A mower's engine bed is a folded channel, open downwards, that tilts about a pivot boss of 40 mm diameter at each end. Taking the pivot's axis as datum, y rearwards and z up, the bed's top is at z = 5, and its lips stand at y = -137 and 155 and reach down to z = -55. Design the piece that closes each end of the bed and carries the boss, with about 0.9 kN on it and constant engine vibration; the frame's pivot housing starts 11.8 mm outside the bed's end, and 400 pieces are needed a year.

At one end the boss would otherwise hang on the bed's thin top alone. A plate across the whole end spreads its load into the top and both lips, and closes the channel against twisting.

I cut it by laser from 6.35 mm S235, which leaves 5.4 mm to the housing. The bearing pressure is only 900 / (40 x 6.35) = 3.5 MPa; the thickness serves the weld round the boss and the bending from the pivot's overhang.

The plate stands 5 mm past the bed at front, rear and top, which gives a ledge for fillet welds. It ends level with the lips at the bottom. Since the axis lies only 5 mm under the bed's top, the upper edge rises to a crown at z = 32, which leaves 12 mm of metal over the boss. The hole is 40.4 mm, so that the boss slips in before welding.

The part in build123d (millimetres):

```python
"""Pivot plate. y and z are the machine's, so the pivot's axis, the brief's datum, lies at y = 465, z = 262; x = 0 is the middle of the plate's thickness."""

from build123d import *

CUT = Mode.SUBTRACT
LUG_T = 6.35
FIT_UP = 0.2  # a side, where a laser-cut edge goes over or into a piece that it is welded to
EDGE_BREAK, SMALL_HOLE = 0.3, 12  # sheet that is too large to tumble has its cut edges brushed to a chamfer; in smaller holes only the burr is taken off
PIVOT = (465, 262)
BOSS_D = 40
BED_Z = 267
BED_FRONT = 328
BED_REAR = 620
BED_LIP = 60


def outline(*corners):
    """A face through corners (u, v), or (u, v, radius) where they are rounded."""
    with BuildSketch() as face:
        Polygon(*[c[:2] for c in corners], align=None)
        for u, v, radius in (c for c in corners if len(c) == 3):
            fillet(face.vertices().sort_by_distance((u, v, 0))[0], radius)
    return face.sketch


def break_edges(sheet, t, size):
    """Chamfers the cut edges on both faces of the sheet that is being built; size 0 leaves it as the laser cuts it."""
    if not size:
        return
    normals = {}
    for face in sheet.faces():
        for edge in face.edges():
            normals.setdefault(edge, []).append(face.normal_at(edge @ 0.5))
    sharp = [edge for edge, both in normals.items() if both[0].dot(both[-1]) < 0.9]
    across = sheet.edges().filter_by(GeomType.LINE).filter_by(lambda edge: abs(edge.length - t) < 0.001)
    holes = sheet.edges().filter_by(GeomType.CIRCLE).filter_by(lambda edge: edge.is_closed and 2 * edge.radius < SMALL_HOLE)
    chamfer([edge for edge in sharp if edge not in across + holes], size)


edge = EDGE_BREAK

y0, y1, low, high, crown = BED_FRONT - 5, BED_REAR + 5, BED_Z - BED_LIP, BED_Z + 5, PIVOT[1] + BOSS_D / 2 + 12
with BuildPart() as plate:
    with BuildSketch(Plane.YZ):
        add(outline((y0, low, 4), (y1, low, 4), (y1, high, 4), (PIVOT[0] + BOSS_D, crown, 40), (PIVOT[0] - BOSS_D, crown, 40), (y0, high, 4)))
        with Locations(PIVOT):
            Circle(BOSS_D / 2 + FIT_UP, mode=CUT)
    extrude(amount=LUG_T / 2, both=True)
    break_edges(plate, LUG_T, edge)

result = plate.part
```
